Two of these base jaws swing in mirror image in a pneumatic gripper and carry the customer's fingers. Datum: the pivot axis at mid-thickness, x outward, y rearward.
- Pivot pin, 15.96 mm, with a 120° V-groove round its middle. It must turn with the jaw.
- Drive: a 12 mm roller on the line x = -54, moving from y = 12.5 to -8.6. This swings the jaw from 2° past square to 20° open. The roller sits between plates 18.6 mm apart that reach out to x = -45.
- Housing slot: 28 mm wide, floor at y = 29.
- A fixed plate has its edge at x = -41, from y = -25 to -32.
- Fingers: M8 threads 32 mm apart on the front and outer faces, with 12 mm sleeves.
- Loads: up to 4.3 kN from the roller, or 8.5 kN if one jaw takes everything; 500 N along y, 40 N m out of plane.
- The jaw should come off sideways once its pin is out. 600 a year.

The roller's line contact sets the material. At 4.3 kN on 17.6 mm it reaches about 1,210 MPa, and at 8.5 kN about 1,710, so the jaw is 16MnCr5, milled, case-hardened 0.8 mm deep at the fork, and ground.

The fork is 12.03 mm wide and open at its end, so the jaw slides off the roller. It is set at 11° to the jaw, which makes the front square when the roller is 2 mm from its closed end. Around it the jaw thins to a 17.6 mm tongue that passes between the plates.

The body is 27.6 mm thick. Only two round pads at the pivot, 27.9 mm over both, run on the slot's walls.

The inner side ends at x = -38.5, which keeps 1.4 mm to the fixed plate at 2° past square. The back slopes 20° to lie parallel to the slot's floor when open.

One outer finger hole runs on to the pivot. A cone-point set screw at its bottom locks the pin, and 12 mm of thread remain for the finger.

CAD program (FreeCAD, mm):

```python
"""Jaw."""

import math

import FreeCAD as App
import Part
from FreeCAD import Vector

G18 = 9.728  # ISO 228 G1/8
THREADS = {2.5: (0.45, 2.05), 4: (0.7, 3.3), 5: (0.8, 4.2), 6: (1, 5), 8: (1.25, 6.8), 10: (1.5, 8.5), 12: (1.75, 10.2), G18: (0.907, 8.8)}  # pitch, tap drill
DRILL_POINT = 140
MOUTH, SMALL_MOUTH = 0.4, 0.2  # lead-in chamfers
ROOT_R = 0.5  # in the seats of hardened pieces
PIVOT_X, PIVOT_DEPTH, PIVOT_D = 70, 105, 16
SLEEVE_D, SLEEVE_DEPTH = 12, 4  # seat of a centring sleeve 12 h6, depth
BAR_DEPTH = 92.5
ROLL_X = 16
ROLL_D = 12
ARM = PIVOT_X - ROLL_X
OPENING, OVERCLOSE = 20, 2
JAW_T, JAW_OUT, JAW_IN, JAW_FRONT, JAW_EDGE = 27.6, 31, 38.5, 41, 0.8
JAW_BACK, HEEL_R, NOSE_R = 25, 8, 0.8
FINGER_PITCH, FINGER_X, FINGER_THREAD = 32, 2, (8, 17, 21)  # thread
FORK_PLAY, FORK_ROOT, FORK_TIP, FORK_TIP_R = 0.03, 52.5, 57.5, 0.8
FORK_W = ROLL_D + FORK_PLAY
PRONG, PRONG_END, PRONG_R, THROAT_R = 15, 55, 2, 7
TONGUE_X, TONGUE_T, TONGUE_R = 43, 17.6, 1  # the fork runs between the plates on either side of the roller
FORK_CLOSED = math.degrees(math.atan((PIVOT_DEPTH - BAR_DEPTH) / ARM))
FORK_ANGLE = FORK_CLOSED - OVERCLOSE
PAD_D, PAD_T = 27, 27.9  # the ground thrust pads round the pivot bore, and the size over them
SIDES = (1, -1)
DOWN = Vector(0, -1, 0)
RIGHT = Vector(1, 0, 0)
FRONT_FINGER_HOLES = [Vector(FINGER_X - k * FINGER_PITCH, -JAW_FRONT, 0) for k in (0, 1)]
OUTER_FINGER_HOLE, SET_SCREW_HOLE = Vector(JAW_OUT, -FINGER_PITCH, 0), Vector(JAW_OUT, 0, 0)


def tan(degrees):
    return math.tan(math.radians(degrees))


def facing(normal, point):
    """A place on a face whose outward normal is given."""
    return App.Placement(point, App.Rotation(Vector(0, 0, 1), normal)).toMatrix()


def hole(*steps, mouth=MOUTH, point=False):
    """A stepped hole down from z = 0: (diameter, depth) for each step, a chamfered mouth, and the drill's point if it is blind."""
    outline, top = [(0, 0), (steps[0][0] / 2 + mouth, 0)], mouth
    for d, depth in steps:
        outline += [(d / 2, -top), (d / 2, -depth)]
        top = depth
    outline += [(0, -top - point * steps[-1][0] / 2 / tan(DRILL_POINT / 2)), (0, 0)]
    profile = Part.Face(Part.makePolygon([Vector(x, 0, z) for x, z in outline]))
    return profile.revolve(Vector(0, 0, 0), Vector(0, 0, 1), 360)


def tapped(size, length, drilled, seat=None, point=True):
    steps = ([seat] if seat else []) + [(size, length), (THREADS[size][1], drilled)]
    return hole(*steps, mouth=MOUTH if size > 3 else SMALL_MOUTH, point=point)


def on_fork(along, across):
    """A point of the jaw, along the fork from the pivot and across it toward the rear."""
    return App.Rotation(Vector(0, 0, 1), -FORK_ANGLE).multVec(Vector(-along, across, 0))


def rounded(corners):
    """Edges of an open polyline through (point, radius) corners; radius 0 leaves a corner sharp."""
    edges, start = [], corners[0][0]
    for (before, _), (corner, radius), (after, _) in zip(corners, corners[1:], corners[2:]):
        if not radius:
            edges.append(Part.LineSegment(start, corner).toShape())
            start = corner
            continue
        u, v = (before - corner).normalize(), (after - corner).normalize()
        half = u.getAngle(v) / 2
        a, b = corner + u * (radius / math.tan(half)), corner + v * (radius / math.tan(half))
        centre = corner + (u + v).normalize() * (radius / math.sin(half))
        circle = Part.Circle(centre, Vector(0, 0, 1), radius)
        first, last = (a, b) if v.cross(u).z > 0 else (b, a)
        edges.append(Part.LineSegment(start, a).toShape())
        edges.append(Part.Arc(circle, circle.parameter(first), circle.parameter(last)).toShape())
        start = b
    edges.append(Part.LineSegment(start, corners[-1][0]).toShape())
    return edges


def jaw_outline():
    heel = Vector(JAW_OUT, JAW_BACK - JAW_OUT * tan(OPENING), 0)  # the back lies along the slot's floor when open
    throat = Vector(-JAW_IN, JAW_IN * tan(FORK_ANGLE) - PRONG / math.cos(math.radians(FORK_ANGLE)), 0)
    prongs = [Vector(on_fork(PRONG_END, PRONG).x, JAW_BACK, 0), on_fork(PRONG_END, -PRONG)]
    noses = [Vector(-JAW_IN, -JAW_FRONT, 0), Vector(JAW_OUT, -JAW_FRONT, 0)]
    tips = [on_fork(FORK_TIP, s * FORK_W / 2) for s in SIDES]
    roots = [on_fork(FORK_ROOT, s * FORK_W / 2) for s in SIDES]
    edges = rounded([
        (roots[1], 0),
        (tips[1], FORK_TIP_R),
        (prongs[1], PRONG_R),
        (throat, THROAT_R),
        (noses[0], NOSE_R),
        (noses[1], NOSE_R),
        (heel, HEEL_R),
        (Vector(0, JAW_BACK, 0), 0),
        (prongs[0], PRONG_R),
        (tips[0], FORK_TIP_R),
        (roots[0], 0),
    ])
    edges.append(Part.Arc(roots[0], on_fork(FORK_ROOT - FORK_W / 2, 0), roots[1]).toShape())
    return Part.Face(Part.Wire(edges))


jaw = jaw_outline().translated(Vector(0, 0, -JAW_T / 2)).extrude(Vector(0, 0, JAW_T))
jaw = jaw.makeChamfer(JAW_EDGE, [e for e in jaw.Edges if abs(abs(e.CenterOfMass.z) - JAW_T / 2) < 1e-6])

# Tongue, thrust pads and pivot bore
for s in SIDES:
    corner = Vector(-TONGUE_X - JAW_T, -JAW_FRONT, s * (TONGUE_T + JAW_T) / 2 - JAW_T / 2)
    gap = Part.makeBox(JAW_T, 2 * JAW_FRONT, JAW_T, corner)
    gap = gap.makeFillet(TONGUE_R, [e for e in gap.Edges if e.BoundBox.YLength > JAW_FRONT])
    jaw = jaw.cut(gap)
jaw = jaw.fuse(Part.makeCylinder(PAD_D / 2, PAD_T, Vector(0, 0, -PAD_T / 2))).removeSplitter()
for s in SIDES:
    jaw = jaw.cut(hole((PIVOT_D, PAD_T)).transformed(facing(Vector(0, 0, s), Vector(0, 0, s * PAD_T / 2))))

# Finger mounting, M8 with centring sleeves; the hole in line with the pivot also takes the set screw
sleeve = (SLEEVE_D, SLEEVE_DEPTH)
for p in FRONT_FINGER_HOLES:
    jaw = jaw.cut(tapped(*FINGER_THREAD, seat=sleeve).transformed(facing(DOWN, p)))
jaw = jaw.cut(tapped(*FINGER_THREAD, seat=sleeve).transformed(facing(RIGHT, OUTER_FINGER_HOLE)))
jaw = jaw.cut(hole(sleeve, (FINGER_THREAD[0], JAW_OUT)).transformed(facing(RIGHT, SET_SCREW_HOLE)))
jaw = jaw.removeSplitter()
rims = [f.OuterWire.Edges[0] for f in jaw.Faces if isinstance(f.Surface, Part.Plane) and len(f.OuterWire.Edges) == 1]
jaw = jaw.makeFillet(ROOT_R, [e for e in rims if abs(e.Curve.Radius - SLEEVE_D / 2) < ROOT_R])

result = jaw
Part.show(result)
```
